Design a cover for a robot's rubber track; the same piece must fit left and right, 2,000 a year. It mounts on posts whose ends lie in one upright plane. The datum is midway between two M5 threads, 59 mm apart. Shoulder studs stand 72 mm fore and aft and 27.5 mm up, with a 5.5 mm shoulder 1.6 mm long and an 8.5 mm head; plain posts to lean on stand 68 mm fore and aft and 2 mm up. The track runs 5.5 to 30.5 mm outside the plane and 26.5 mm up. It turns round 80 mm circles centred 13.5 mm below the datum and up to 90.5 mm from it, or 93 mm when tightened. A hand may press on the outer edge with 100 N anywhere along it. Pupils remove the cover often.

A tray 270 mm long and 40 mm wide covers the track, with ends that slope at 60 degrees. They clear the worst-placed track by 3 mm, or 0.9 mm when it is fully tightened. It is symmetrical end to end, so turning it round fits the other side. It is laser cut from 1.2 mm steel, folded and powder coated; the corners stay open, with 2.5 mm radius reliefs. The eight lower corners at its ends are rounded to 1.5 mm, and all edges are deburred: left sharp, four of these corners would be 60 degree points that could cut a pupil's hand.

The hand's load acts 38 mm from the posts. Stud and foot, 25.5 mm apart in height, take the tilt as a pull and a push: 100 × 38 / 25.5 = 149 N over two pairs. The studs enter 9.5 mm keyholes, and the guard drops 7 mm on to them, so it hangs by itself while the two screws go in.

At the middle the stress is an estimated 170 MPa at its peak. Near an end it may reach 310 MPa, at a keyhole's edge. Plain DC01 is sure of only 140 MPa before it yields, so a guard made of it might stay bent at both places. The steel is therefore HC420LA, which yields at 420 MPa or more, 1.35 times the higher estimate. It is 1.2 mm thick: 1.5 mm sheet, once coated, would jam under the studs' heads.

The model, in CadQuery:

```python
"""Track guard, of HC420LA steel. A tray with sloping ends and open corners; the skirt is at +x. Both sides take the same piece.

The origin is the middle of the top's outer face, and z is up. The datum between the two M5 threads lies at (-20, 0, -35.5).
GUARD_Y, GUARD_Z, GUARD_SCREW_Z and GUARD_STUD_Z are places in the robot, with heights from the ground.
"""

import math
import cadquery as cq

BEND_R = 1  # inside radius of every bend
CLEAR = {2: 2.4, 3: 3.4, 4: 4.5, 5: 5.5, 6: 6.6}  # clearance holes by thread
STUD_SHOULDER = (5.5, 1.6)
KEYHOLE_D, KEYHOLE_SLOT, KEYHOLE_DROP = 9.5, 5.8, 7
SLIT_W = 1.6
GUARD_W, GUARD_H, GUARD_L, GUARD_T, GUARD_SLOPE = 40, 37.5, 270, 1.2, 60
GUARD_Y = -1.5
GUARD_Z = 89
GUARD_TOP_L = GUARD_L - 2 * GUARD_H / math.tan(math.radians(GUARD_SLOPE))
SEAM, CORNER_RELIEF_R = 0.2, 2.5
TIP_R = 1.5  # on the lower corners at the ends, where hands take hold
SKIRT_NOTCH = [(92.5, -29.5), (100.5, -GUARD_H)]
ZIGZAG = [(67, -19), (71.5, -23.5), (95.5, -23.5), (105, -32.5)]
APRON = [(52, -44.5), (59, -GUARD_H)]  # the inner wall's lower part
GUARD_SCREW_PITCH, GUARD_SCREW_Z = 59, 53.5
GUARD_STUD_PITCH = 144
GUARD_STUD_Z = 81
GUARD_STUDS = [(GUARD_Y + side * GUARD_STUD_PITCH / 2, GUARD_STUD_Z) for side in (-1, 1)]
CHEVRON_W, CHEVRON_H, CHEVRON_BAR, CHEVRON_PITCH = 29.5, 10, 1.9, 10.2
CHEVRON_END, CHEVRON_TOP = 6.5, 11  # first tip from the lower edge, and from the top's end


def slant(point, angle, length):
    """The point that lies length away at angle."""
    return point[0] + length * math.cos(math.radians(angle)), point[1] + length * math.sin(math.radians(angle))


def both_sides(half):
    """A line of points with its mirror image before it."""
    return [(-x, y) for x, y in reversed(half)] + list(half)


def beside(line, distance):
    """The line that runs at a distance to the right of this one, with mitred corners."""
    points = [cq.Vector(*p) for p in line]
    rights = [(b - a).normalized().cross(cq.Vector(0, 0, 1)) for a, b in zip(points, points[1:])]
    pairs = zip(rights[:1] + rights, rights + rights[-1:])
    return [(p + (m + n) * (distance / (1 + m.dot(n)))).toTuple()[:2] for p, (m, n) in zip(points, pairs)]


def slit(line, width):
    """The outline of a slit along a line."""
    return beside(line, width / 2) + beside(line, -width / 2)[::-1]


def bend(at, way, angle, length):
    """A bend that goes on along way from the top's edge at a point, and turns down."""
    way = cq.Vector(*way)
    start = cq.Plane(origin=at, xDir=way.cross(cq.Vector(0, 0, 1)), normal=way * -1)
    return (
        cq.Workplane(start)
        .moveTo(0, -GUARD_T / 2)
        .rect(length, GUARD_T)
        .revolve(angle, (0, -BEND_R - GUARD_T, 0), (-1, -BEND_R - GUARD_T, 0))
    )


def ramp(y, z, slope):
    """A plane along x that rises from (y, z) toward +y."""
    return cq.Plane(
        origin=(0, y, z),
        xDir=(1, 0, 0),
        normal=(0, -math.sin(math.radians(slope)), math.cos(math.radians(slope))),
    )


def chevrons(plane, first, count):
    """A column of chevron slits that point to the plane's -y, the first with its tip at y = first."""
    inset = CHEVRON_BAR * CHEVRON_W / 2 / CHEVRON_H
    points = [(0, 0), (CHEVRON_W / 2, CHEVRON_H), (CHEVRON_W / 2 - inset, CHEVRON_H), (0, CHEVRON_BAR),
              (inset - CHEVRON_W / 2, CHEVRON_H), (-CHEVRON_W / 2, CHEVRON_H)]
    column = cq.Workplane(plane)
    for k in range(count):
        column = column.polyline([(x, y + first + k * CHEVRON_PITCH) for x, y in points]).close()
    return column.extrude(-GUARD_T)


half_w, top_y, tip_y, fold = GUARD_W / 2, GUARD_TOP_L / 2, GUARD_L / 2, BEND_R + GUARD_T
rise, setback = math.sin(math.radians(GUARD_SLOPE)), fold * math.tan(math.radians(GUARD_SLOPE / 2))
flat_x, flat_y, end_l = half_w - fold, top_y - setback, GUARD_H / rise - setback
bite = math.sqrt(CORNER_RELIEF_R ** 2 - GUARD_T ** 2) - GUARD_T  # what a corner relief takes off the end of a bend
wall_tip = tip_y - (GUARD_T + SEAM) / rise
wall_end = [(wall_tip, -GUARD_H), slant((wall_tip, -GUARD_H), 180 - GUARD_SLOPE, (GUARD_H - fold) / rise)]

top_chevrons = chevrons(cq.Plane.named("XY"), CHEVRON_TOP - top_y, 2)
guard = (
    cq.Workplane("XY")
    .rect(2 * flat_x, 2 * flat_y)
    .extrude(-GUARD_T)
    .rarray(2 * (flat_x + GUARD_T), 2 * (flat_y + GUARD_T), 2, 2)
    .circle(CORNER_RELIEF_R)
    .cutBlind(-GUARD_T)
    .cut(top_chevrons)
    .cut(top_chevrons.mirror("XZ"))
)

# the two ends
slope = ramp(-tip_y, -GUARD_H, GUARD_SLOPE)
end = (
    cq.Workplane(slope)
    .moveTo(0, end_l / 2)
    .rect(GUARD_W - 2 * (GUARD_T + SEAM), end_l)
    .extrude(-GUARD_T)
    .edges(cq.selectors.ParallelDirSelector(slope.zDir))
    .edges("<Z")
    .fillet(TIP_R)
    .pushPoints(both_sides([(flat_x + GUARD_T, end_l + GUARD_T)]))
    .circle(CORNER_RELIEF_R)
    .cutBlind(-GUARD_T)
    .cut(chevrons(slope, CHEVRON_END, 3))
    .union(bend((0, -flat_y, 0), (0, -1, 0), GUARD_SLOPE, 2 * (flat_x - bite)))
)
guard = guard.union(end).union(end.mirror("XZ"))

for side, lower_edge in ((1, SKIRT_NOTCH), (-1, APRON)):
    inward = -side * GUARD_T
    wall = (
        cq.Workplane("YZ", origin=(side * half_w, 0, 0))
        .polyline(both_sides(lower_edge + wall_end))
        .close()
        .extrude(inward)
        .edges("|X")
        .edges("<Y or >Y")  # the first and the last are the 60 degree points
        .fillet(TIP_R)
        .pushPoints(both_sides([(flat_y + GUARD_T, GUARD_T - fold)]))
        .circle(CORNER_RELIEF_R)
        .cutBlind(inward)
    )
    if side > 0:
        for way in (1, -1):
            wall = wall.polyline(slit([(way * y, z) for y, z in ZIGZAG], SLIT_W)).close().cutBlind(inward)
    else:
        keyholes = [(y - GUARD_Y, z - GUARD_Z - KEYHOLE_DROP) for y, z in GUARD_STUDS]
        slot_l = KEYHOLE_DROP + STUD_SHOULDER[0] / 2
        wall = (
            wall.pushPoints(both_sides([(GUARD_SCREW_PITCH / 2, GUARD_SCREW_Z - GUARD_Z)]))
            .circle(CLEAR[5] / 2)
            .cutBlind(inward)
            .pushPoints(keyholes)
            .circle(KEYHOLE_D / 2)
            .cutBlind(inward)
            .pushPoints([(y, z + slot_l / 2) for y, z in keyholes])
            .slot2D(slot_l, KEYHOLE_SLOT, 90)
            .cutBlind(inward)
        )
    guard = guard.union(bend((side * flat_x, 0, 0), (side, 0, 0), 90, 2 * (flat_y - bite))).union(wall)

result = guard
```
